In a suction tool, two joints between flat metal plates must keep air at 3 bar apart from vacuum. One gasket design serves both, so the need is 600 a year. Steel bushes hold the outer two plates 6.2 mm apart. A loose 3 mm plate between them leaves about 1.6 mm for each gap, and four M5 tie rods must be able to close both.

From the centre:
- vacuum port, 18 mm
- six air ducts, 4 mm, radius 20.5, at 30°, 90° and so on
- two air ducts, 4 mm, radius 37, at 90° and 270°
- four 8 mm bushes, radius 38, at 30, 150, 210 and 330°
- lower joint: vacuum channels 11 mm wide from the centre to radius 37.5, with round ends centred on radius 32, at 0°, 60° and so on
- upper joint: two 4 mm air channels from radius 22 at 60° and 240° to the outer ducts

The upper plate is 88 mm across. Dry air with traces of oil, 0 to 45 °C.

Rubber keeps its volume. A full disc squeezed between plates has nowhere to go, and four M5 rods would not close it. So this gasket is mostly webs with room beside them.

It is laser-cut from 2 mm NBR of 50 Shore A, which stands oil traces. Closing to 1.6 mm squeezes it by 20%. With 4060 mm² of rubber and 970 mm of free edge, that takes about 4 MPa, or 16 kN. Each rod bears 4 kN, and an M5 rod of class 8.8 can be tightened to 6 kN. The common sheet of 70 Shore A would need over 8 kN a rod, and must not be used.

Six windows, 9 mm wide, lie at 0°, 60° and so on, where the lower joint has its vacuum channels. In the upper joint two of them fill with air from the crossing channels, which does no harm, as webs surround them. The openings for the bushes and the two outer ducts are drawn out 7 and 6 mm toward the middle, as further room for the bulging rubber.

The six inner ducts have 5 mm holes, so that the squeezed edge doesn't choke 4 mm of passage. The narrowest web between duct and window is 3.3 mm. In the lower joint the channels are wider than the windows, so only 2.25 mm of it is clamped between duct and channel, still wider than the sheet is thick.

The model, in CadQuery:

```python
"""Port gasket."""

import cadquery as cq

CUP_PITCH = 32
VACUUM_PORT = 18
GASKET = 2
BUSH = 8
TOOL_SPIGOT = 88
INNER_DUCTS = 41  # circle diameter
OUTER_DUCTS = 37  # distance from the middle
TIE_RODS = 38
GASKET_DUCT = 5

# length toward the middle, and width
CUP_SLOT = 13, 9
TIE_ROD_SLOT = 7, BUSH + 0.2
OUTER_DUCT_SLOT = 6, 6


def radial_slots(blank, radius, size, first, angle, count):
    """Slots that run from the radius toward the middle."""
    length, width = size
    return blank.polarArray(radius - length / 2, first, angle, count).slot2D(length + width, width)


profile = (
    cq.Workplane("XY")
    .circle(TOOL_SPIGOT / 2)
    .circle(VACUUM_PORT / 2)
    .polarArray(INNER_DUCTS / 2, 30, 360, 6)
    .circle(GASKET_DUCT / 2)
)
profile = radial_slots(profile, CUP_PITCH, CUP_SLOT, 0, 360, 6)
profile = radial_slots(profile, TIE_RODS, TIE_ROD_SLOT, 30, 120, 2)
profile = radial_slots(profile, TIE_RODS, TIE_ROD_SLOT, 210, 120, 2)
profile = radial_slots(profile, OUTER_DUCTS, OUTER_DUCT_SLOT, 90, 360, 2)

result = profile.extrude(GASKET)
```
